Sixty thousand of these posts a year hold the two decks of small racing quadcopters 30 mm apart, thirty to an aircraft. From the post's lower end, an M2 screw enters 3.5 mm and stays bonded; from the upper end another enters 4.1 mm and is undone for repairs. A propeller tip sweeps a circle of 50.8 mm radius whose centre lies 55 mm from the post's axis, and a fall on one corner can load a single post with 1,000 N endwise.

A blade passes close by, so the post is slim: 3.5 mm across, which leaves 55 − 1.75 − 50.8 = 2.4 mm to the tip. It is turned from drawn 6061-T6 bar already at that diameter, so only the ends are machined, and then anodised.

Each end has a blind M2 thread 5 mm deep, enough for the 4.1 mm screw, with the drill going on to 6.2 mm as room for the tap. About 16.6 mm in the middle stays solid. Aluminium threads stand repeated undoing better than nylon ones would.

The weakest section is the end face. Inside its 0.15 mm chamfer and outside the deck's 2.2 mm screw hole, it bears on a ring of 4.24 mm². A load of 1,000 N gives 236 MPa there, below the alloy's yield of about 275 MPa, though the phenolic deck may dent.

The part in CadQuery (millimetres):

```python
"""Standoff."""

import math
import cadquery as cq

STANDOFF_L = 30
STANDOFF_D, STANDOFF_CHAMFER = 3.5, 0.15
M2 = 2
M2_CORE = 1.6
STANDOFF_TAP_DEPTH, STANDOFF_DRILL_DEPTH = 5, 6.2

point = M2_CORE / 2 / math.tan(math.radians(59))

# a blind M2 hole in each end
hole = (
    cq.Workplane("XZ", origin=(0, 0, -STANDOFF_L / 2))
    .polyline([
        (0, 0),
        (M2 / 2, 0),
        (M2 / 2, STANDOFF_TAP_DEPTH),
        (M2_CORE / 2, STANDOFF_TAP_DEPTH),
        (M2_CORE / 2, STANDOFF_DRILL_DEPTH),
        (0, STANDOFF_DRILL_DEPTH + point),
    ])
    .close()
    .revolve(360, (0, 0, 0), (0, 1, 0))
)

standoff = (
    cq.Workplane("XY")
    .circle(STANDOFF_D / 2)
    .extrude(STANDOFF_L / 2, both=True)
    .edges("%CIRCLE and (<Z or >Z)")
    .chamfer(STANDOFF_CHAMFER)
    .cut(hole)
    .cut(hole.mirror("XY"))
)

result = standoff
```
